With this part a diver in gloves sets the pressure at which a helmet's outlet opens. It runs on an M24 x 1.5 boss, whose top is 11 mm above a 31 mm collar; its travel is 6 mm, ending on the collar. At mid-travel, 3 mm off the collar, it must hold two springs. One is 10 mm across and 16 mm long, seated 3 mm above the collar. The other is 18 mm across and 13 mm long, seated 6 mm above. Together they push with up to 16 N. A plunger's 6 mm neck passes out through the part, and an M5 nut on the neck meets its outer face 22 mm above the collar. Sea water, next to tinned brass; 200 a year.

Everything here is round about one axis, so the cap is turned and knurled from brass bar. Chrome plating suits the tinned brass beside it in sea water.

At mid-travel both springs end 19 mm above the collar and the nut sits at 22 mm. That places a 3 mm floor, and makes the cap 19 mm long from its open end. A 6.2 mm hole passes the plunger's neck but not the nut, which keeps the cap captive.

The thread runs 13.5 mm deep. Screwed right in, the cap covers 11 mm of boss, so its rim meets the collar before the thread runs out. At the outer end 5 mm still overlap. Above the thread a 22.5 mm bore clears the larger spring.

The outside is 30 mm across, just within the collar, with 0.5 mm chamfers at both ends.

The model, in FreeCAD:

```python
"""Exhaust cap. Knurled on the lathe.

z = 0 is the open end, 3 mm above the collar at mid-travel; z points outward, to the floor.
"""

import FreeCAD as App
import Part
from FreeCAD import Vector

EDGE = 0.5
M24 = (24, 1.5)
CAP_D = 30
CAP_L = 19
CAP_END = 3
CAP_THREAD = 13.5
NECK_D = 6


def core(thread):
    """The drill for a thread."""
    d = thread[0] - thread[1]
    return round(d * 20) / 20 if d < 13 else round(d * 4) / 4


cap = Part.makeCylinder(CAP_D / 2, CAP_L)
rims = [e for e in cap.Edges if isinstance(e.Curve, Part.Circle)]
cap = cap.makeChamfer(EDGE, rims)

cap = cap.cut(Part.makeCylinder((NECK_D + 0.2) / 2, CAP_L))
cap = cap.cut(Part.makeCylinder(core(M24) / 2, CAP_L - CAP_END))
cap = cap.cut(Part.makeCylinder(M24[0] / 2, CAP_THREAD))

result = cap
Part.show(result)
```
